Lay out the mounting panel for the electronics of a driverless truck. It goes into a cabinet 774 wide and 336 high inside, on four M5 standoffs 345 mm to each side of the cabinet's centre and 140 above and below it. Two service sockets in the cabinet's side walls, ahead of the panel, reach 32 mm in; they can be fitted after it.

It carries 4.2 kg of units, width × height: computer 210 × 150, safety controller 150 × 100, converter 140 × 90, network switch 110 × 90, radio 120 × 80, fan 80 × 50, terminal strip 170 × 45. Each has two M4 screws on its horizontal middle line, 6 mm in from its ends. A circuit board, 140 × 90, stands on four posts with 4.2 mm shanks, spaced 130 × 80. The truck jolts over floor joints. Units must come off from the front with the panel in place. 200 panels a year.

Since the units are changed from the front, nothing behind the panel may need holding. The panel is therefore thick enough to tap: 4 mm of mild steel gives M4 one full diameter of thread. It is laser cut, tapped and zinc plated.

At 724 × 310 it leaves 25 mm at the cabinet's sides and 13 above and below, so it goes in without scraping, provided that the service sockets are still out: each would overlap it by 7 mm. The lower row holds the safety controller, network switch, converter and terminal strip. Fan, circuit board, radio and computer are above. Neighbours stand at least 20 mm apart, which leaves room for air and cables. The standoff holes are 5.5, to take up small errors in the cabinet, and the board's posts press into four 4.2 mm holes. The plate weighs about 7 kg, more than what it carries; that is the price of threads without nuts.

The model, in OpenSCAD:

```openscad
// Panel.
//
// Heights are from the floor under the truck: the cabinet's centre is at (0, 1670).
// The units sit on the face at z = 0; seen from there, +x is to the left.

$fn = 96;

panel_t = 4;
panel_size = [724, 310];
panel_centre = [0, 1670];
corner_r = 6;

panel_screws = [for (u = [-345, 345], v = [1530, 1810]) [u, v]];

// centre u, centre v, width
units = [
    [215, 1735, 210],   // Computer
    [25, 1765, 120],    // Radio
    [-300, 1790, 80],   // Fan
    [-225, 1590, 150],  // Safety controller
    [-75, 1590, 110],   // Network switch
    [70, 1590, 140],    // Converter
    [245, 1580, 170],   // Terminal strip
];
unit_screws = [for (unit = units, s = [-1, 1]) [unit[0] + s * (unit[2] / 2 - 6), unit[1]]];

board_at = [-150, 1730];
board_screws = [for (u = [-65, 65], v = [-40, 40]) board_at + [u, v]];

clear_5 = 5.5;  // ISO 273 clearance hole
unit_screw_d = 4;
board_screw_d = 4.2;

module holes(points, d) {
    for (p = points)
        translate(p) circle(d = d);
}

module outline() {
    translate(panel_centre)
        offset(r = corner_r) offset(delta = -corner_r)
            square(panel_size, center = true);
}

linear_extrude(height = panel_t)
    difference() {
        outline();
        holes(panel_screws, clear_5);
        holes(unit_screws, unit_screw_d);
        holes(board_screws, board_screw_d);
    }
```
